- Joins a drone's landing leg to its socket on the frame, so that a dealer can take the leg off by hand.
- Datum: the socket's floor, on the leg's axis.
- Socket: bore 25, 31 deep. On its floor stand two M5 cap heads, 8.5 across and 5 high, 6 mm either side of the axis. A 4 mm pin, 5.5 high, stands 8 mm off the axis, square to them; it sets the leg's direction.
- A union nut screws onto the socket's outside. It pulls on a face 33.5 above the floor; beyond that its bore is 25.6, and below it 30.4.
- Leg: carbon tube, 22 outside.
- Landing: 1000 N straight up at the foot, with the leg splayed 35°. That gives 140 N m at the socket's mouth and 820 N along the leg.
- Wet grass, paving, detergent. 200 a year.

All of the landing's bending passes through this piece, while the nut only has to keep it seated. So I give it a long spigot, 24.94 mm in the 25 mm bore and nearly 31 mm deep, which takes the moment as a couple. A 28 mm flange, 2.5 thick, rests on the socket's mouth, and the nut pulls on it.

The tube is bonded into a 22.2 mm bore, 40 mm deep, which leaves 0.1 mm a side for glue. At the mouth the spigot's wall is 1.37 mm: 140 N m over 567 mm³ is about 250 MPa even if the tube inside gave no help. That is close to the yield of 6061-T6, so the bond matters.

The solid end has a 4.1 mm hole for the pin and two 9.5 mm pockets for the screw heads. The end stays 0.4 mm off the floor, so the flange seats first. Everything but those holes is turned from bar, then anodised.

The model, in CadQuery:

```python
"""Leg ferrule. The socket's floor is at z = 5; z runs along the leg's axis toward the foot."""

import cadquery as cq

DOWEL_D = 4
GLUE = 0.2
STRUT_D = 22
STRUT_START = 15
LEG_BORE = 25
LEG_SOCKET_L = 36
LEG_FLOOR = 5
LEG_SCREW_Y = 6
LEG_DOWEL_X = 8


def spin(profile):
    """Revolves a half section (radius, z) about z."""
    return cq.Workplane("XZ").polyline(profile).close().revolve(360, (0, 0, 0), (0, 1, 0))


def drilled(at, d, depth):
    """A hole along z as the drill leaves it, with its point."""
    r = d / 2
    return spin([(0, -1.5), (r, -1.5), (r, depth), (0, depth + 0.6 * r)]).translate(at)


FERRULE_FROM, FERRULE_TO, FERRULE_FLANGE = LEG_FLOOR + 0.4, 55, LEG_SOCKET_L + 2.5
FERRULE_PROFILE = [
    (0, FERRULE_FROM),
    (LEG_BORE / 2 - 0.63, FERRULE_FROM),
    (LEG_BORE / 2 - 0.03, FERRULE_FROM + 0.6),
    (LEG_BORE / 2 - 0.03, LEG_SOCKET_L),
    (14, LEG_SOCKET_L),
    (14, FERRULE_FLANGE),
    (12.6, FERRULE_FLANGE),
    (12.6, FERRULE_TO),
    ((STRUT_D + GLUE) / 2 + 0.4, FERRULE_TO),
    ((STRUT_D + GLUE) / 2, FERRULE_TO - 0.4),
    ((STRUT_D + GLUE) / 2, STRUT_START),
    (0, STRUT_START),
]
FERRULE_HOLES = [
    drilled((LEG_DOWEL_X, 0, FERRULE_FROM), DOWEL_D + 0.1, 6),
    *[drilled((0, s * LEG_SCREW_Y, FERRULE_FROM), 9.5, 5.2) for s in (1, -1)],
]  # for the pin and the screws' heads

ferrule = spin(FERRULE_PROFILE)
for hole in FERRULE_HOLES:
    ferrule = ferrule.cut(hole)

result = ferrule
```
